This body forms a robot's wrist. It tilts ±135° in the forearm's fork and carries the tool drive. Distances count from the wrist centre.

1. The fork is 95 mm wide; its wall lies 104 mm behind the centre.
2. Left: a roller ring, 80 × 96 × 8 mm, on a shoulder at 32 mm. A gear cup with a 20 mm bore sits at 29 mm with eight M6 screws on a 30 mm circle; peak 127 Nm. A 3 mm pin, 17 mm off the axis, clocks it. Its drive shaft's 8 × 16 × 5 mm bearing sits in the middle of the cup's pilot, in a bore that opens at 31 mm. A seal carrier, 112 mm across, sits at 39.9 mm with eight M3 on 104 mm.
3. Right: a shaft housing with a 48 mm pilot and its flange at 41 mm, six M3 on 63 mm; outside it an 85 × 95 × 5 mm seal.
4. Front: the tool drive at 68 mm, pilot 64 × 14 mm, twelve M4 on 83 mm. Behind it a 41 mm bearing sleeve, its 54 mm flange at 38 mm with four M3 on 48 mm.
5. Mitre gears run in grease at the centre.
6. Weight here loads every joint behind. 500 a year.

Three drives meet here, so one casting holds all their seats. A356 keeps it light, and a sand mould with one core suits 500 a year. The core opens the gear room and leaves stock for boring from three sides.

The body is a drum 120 mm across and 93 mm wide, with 1 mm to the fork on each side. A round nose runs forward to the tool drive's face. At 135° the nose's corner stays about 23 mm from the fork's wall.

The left side steps down from the carrier's 112 mm seat to the roller ring and then the cup. The wall round the carrier is 4 mm. The cup's screws use the whole 9 mm floor between cup and gear room. At 10 kN each they hold 8 × 10,000 × 0.15 × 0.015 = 180 Nm by friction, against 127.

Threaded ports let grease into the gear room and the nose.

The model, in CadQuery:

```python
"""Wrist body."""

import math

import cadquery as cq

STOCK = 3  # on cast faces that are machined
LEAD_IN = 0.5
CORD, GROOVE_DEPTH, GROOVE_WIDTH = 2, 1.6, 2.6  # O-rings, squeezed by a fifth
PITCH = {3: 0.5, 4: 0.7, 6: 1}
TAP_DRILL = {3: 2.5, 4: 3.3, 6: 5}
NIP = 0.1  # a clamp stands this far off its seat, so that it bears on the bearing's ring
MARK_W = 4
POINT = 140  # degrees, of the drills

CASE_BODY, CASE_PCD = 64, 83
CUP_PILOT_D, CUP_BORE, CUP_PCD = 67, 20, 30
PILOT_PLAY = 0.04  # comes off every spigot
A5_FACE, A5_WALL, CUP_PILOT, A5_SHOULDER = 29, 20, 31, 32  # from the middle plane: the cup's seat, the mitre room's floor, the top of the cup's pilot and the main bearing's seat
ROLLER_OUTER, ROLLER_WIDTH = 96, 8
BEARING_688_OUTER, BEARING_688_WIDTH = 16, 5
SEAL_BORE, SEAL_OUTER, SEAL_WIDTH = 85, 95, 5
WRIST_R, WRIST_SIDE, NOSE_R, NOSE_FACE = 60, 46.5, 46, 68
ROLLER_TOP, ROLLER_SHOULDER, CARRIER_D, CARRIER_PCD = A5_SHOULDER + ROLLER_WIDTH, 92, 112, 104
CARRIER_SEAT = ROLLER_TOP - NIP
THIN_SQUEEZED = 0.75
SHAFT_FLOAT = 1
TRUNNION_PCD = 63
TRUNNION_SEAT = 41
TRUNNION_PILOT = 48
SLEEVE_SEAT, SLEEVE_PILOT, SLEEVE_PCD, SLEEVE_FLANGE, A6_PILOT_DEPTH = 38, 41, 48, 54, 16


def turned(profile, axis):
    """Revolves a profile in the XY plane about an axis through the origin."""
    return cq.Workplane("XY").polyline(profile).close().revolve(360, (0, 0, 0), axis)


def drilled(places, profile):
    """Puts a cutter of (radius, height) points at every place of a workplane."""
    cutter = cq.Workplane("XZ").polyline(profile).close().revolve(360, (0, 0, 0), (0, 1, 0)).val()
    return places.eachpoint(lambda loc: cutter.moved(loc), True)


def point_length(r):
    return r / math.tan(math.radians(POINT / 2))


def tapped(places, m, thread):
    """Blind tapped holes, drilled three pitches deeper."""
    r, tip, depth = m / 2, TAP_DRILL[m] / 2, thread + 3 * PITCH[m]
    return drilled(places, [
        (0, 0.01), (r, 0.01), (r, -thread), (tip, -thread), (tip, -depth), (0, -depth - point_length(tip)),
    ])


def grease_port(plane, depth, over):
    """An M6 port that runs on into a bore."""
    r, tip, thread = 3, TAP_DRILL[6] / 2, 10
    return drilled(cq.Workplane(plane), [
        (0, over), (r, over), (r, -thread), (tip, -thread), (tip, -depth), (0, -depth),
    ])


# The casting, with its sides and nose machined
end = NOSE_FACE + STOCK + 1
nose = turned([(0, 0), (0, NOSE_R + 3), (-20, NOSE_R + 3), (-end, NOSE_R), (-end, 0)], (1, 0, 0))
body = (
    cq.Workplane("XZ")
    .circle(WRIST_R)
    .extrude(WRIST_SIDE + STOCK + 1, both=True)
    .union(nose)
    .edges("not(%CIRCLE or %LINE)")
    .fillet(2)
)
body = body.intersect(
    cq.Workplane("XY", origin=(-NOSE_FACE, 0, 0))
    .box(2 * NOSE_FACE, 2 * WRIST_SIDE, 2 * NOSE_FACE, centered=(False, True, True))
)

# A5 side: seal carrier, O-ring, main bearing, clamp ring's room, cup's pilot and shaft's bearing
carrier_r, roller_r, shaft_r = CARRIER_D / 2, ROLLER_OUTER / 2, BEARING_688_OUTER / 2
cord_r, shoulder_r = (ROLLER_OUTER + 3.4) / 2, ROLLER_SHOULDER / 2
spigot_r = (CUP_BORE - PILOT_PLAY) / 2
ring_top = ROLLER_TOP - THIN_SQUEEZED
shaft_floor = CUP_PILOT - BEARING_688_WIDTH - SHAFT_FLOAT
a5_side = turned([
    (0, -WRIST_SIDE - 1),
    (carrier_r + LEAD_IN, -WRIST_SIDE - 1),
    (carrier_r + LEAD_IN, -WRIST_SIDE),
    (carrier_r, -WRIST_SIDE + LEAD_IN),
    (carrier_r, -CARRIER_SEAT),
    (cord_r, -CARRIER_SEAT),
    (cord_r, -ring_top),
    (roller_r + LEAD_IN, -ring_top),
    (roller_r, -ring_top + LEAD_IN),
    (roller_r, -A5_SHOULDER),
    (shoulder_r, -A5_SHOULDER),
    (shoulder_r, -CUP_PILOT),
    (shoulder_r - 1, -CUP_PILOT),
    (shoulder_r - 1, -CUP_PILOT + 1.5),
    (CUP_PILOT_D / 2, -CUP_PILOT + 1.5),
    (CUP_PILOT_D / 2, -A5_FACE),
    (spigot_r, -A5_FACE),
    (spigot_r, -CUP_PILOT + LEAD_IN),
    (spigot_r - LEAD_IN, -CUP_PILOT),
    (shaft_r + LEAD_IN, -CUP_PILOT),
    (shaft_r, -CUP_PILOT + LEAD_IN),
    (shaft_r, -shaft_floor),
    (0, -shaft_floor),
], (0, 1, 0))

# Trunnion side: right seal, trunnion's flange and pilot
seal_r, pilot_r = SEAL_OUTER / 2, TRUNNION_PILOT / 2
flange_r = (SEAL_BORE + 3) / 2
trunnion_side = turned([
    (0, WRIST_SIDE + 1),
    (seal_r + LEAD_IN, WRIST_SIDE + 1),
    (seal_r + LEAD_IN, WRIST_SIDE),
    (seal_r, WRIST_SIDE - LEAD_IN),
    (seal_r, WRIST_SIDE - SEAL_WIDTH),
    (flange_r, WRIST_SIDE - SEAL_WIDTH),
    (flange_r, TRUNNION_SEAT),
    (pilot_r + LEAD_IN, TRUNNION_SEAT),
    (pilot_r, TRUNNION_SEAT - LEAD_IN),
    (pilot_r, -A5_WALL),
    (0, -A5_WALL),
], (0, 1, 0))

# Nose: A6 case seal and pilot, sleeve's flange and bearing sleeve
case_r, sleeve_r = CASE_BODY / 2, SLEEVE_PILOT / 2
groove_r = case_r + GROOVE_DEPTH * CORD / 2
sleeve_flange_r = (SLEEVE_FLANGE + 1) / 2
nose_bore = turned([
    (-NOSE_FACE - 1, 0),
    (-NOSE_FACE - 1, groove_r),
    (-NOSE_FACE + GROOVE_WIDTH, groove_r),
    (-NOSE_FACE + GROOVE_WIDTH, case_r),
    (-NOSE_FACE + A6_PILOT_DEPTH, case_r),
    (-NOSE_FACE + A6_PILOT_DEPTH, sleeve_flange_r),
    (-SLEEVE_SEAT, sleeve_flange_r),
    (-SLEEVE_SEAT, sleeve_r + LEAD_IN),
    (-SLEEVE_SEAT + LEAD_IN, sleeve_r),
    (-10, sleeve_r),
    (-10, 0),
], (1, 0, 0))

body = body.cut(a5_side).cut(trunnion_side).cut(nose_bore)

# A5 zero mark
body = body.cut(
    cq.Workplane("XZ", origin=(0, WRIST_SIDE - 8, WRIST_R + 2)).slot2D(10, MARK_W, 90).extrude(-8)
)

# Seal carrier's screws
carrier_face = cq.Workplane("XZ", origin=(0, -CARRIER_SEAT, 0))
body = body.cut(tapped(carrier_face.polarArray(CARRIER_PCD / 2, 22.5, 360, 8), 3, 7.5))

# A5 cup's screws, tapped through, and its dowel
cup_face = cq.Workplane("XZ", origin=(0, -A5_FACE, 0))
body = body.cut(cup_face.polarArray(CUP_PCD / 2, 22.5, 360, 8).circle(6 / 2).extrude(A5_WALL - A5_FACE))
body = body.cut(drilled(
    cup_face.pushPoints([(17, 0)]),
    [(0, 0.01), (1.5, 0.01), (1.5, -5), (0, -5 - point_length(1.5))],
))

# Trunnion's screws
trunnion_face = cq.Workplane(cq.Plane((0, TRUNNION_SEAT, 0), (1, 0, 0), (0, 1, 0)))
body = body.cut(tapped(trunnion_face.polarArray(TRUNNION_PCD / 2, 30, 360, 6), 3, 7))

# A6 case's and bearing sleeve's screws
nose_face = cq.Workplane("ZY", origin=(-NOSE_FACE, 0, 0))
body = body.cut(tapped(nose_face.polarArray(CASE_PCD / 2, 15, 360, 12), 4, 9.2))
sleeve_face = cq.Workplane("ZY", origin=(-SLEEVE_SEAT, 0, 0))
body = body.cut(tapped(sleeve_face.polarArray(SLEEVE_PCD / 2, 45, 360, 4), 3, 6))

# A6 grease and mitre grease
for s in (1, -1):
    body = body.cut(grease_port(cq.Plane((-51, -16, s * 46), (1, 0, 0), (0, 0, s)), 26, 4))
    way = cq.Vector(math.cos(math.radians(75)), 0, s * math.sin(math.radians(75)))
    body = body.cut(grease_port(cq.Plane(way * WRIST_R, (0, 1, 0), way), WRIST_R - TRUNNION_PILOT / 2 + 1, 1))

result = body
```
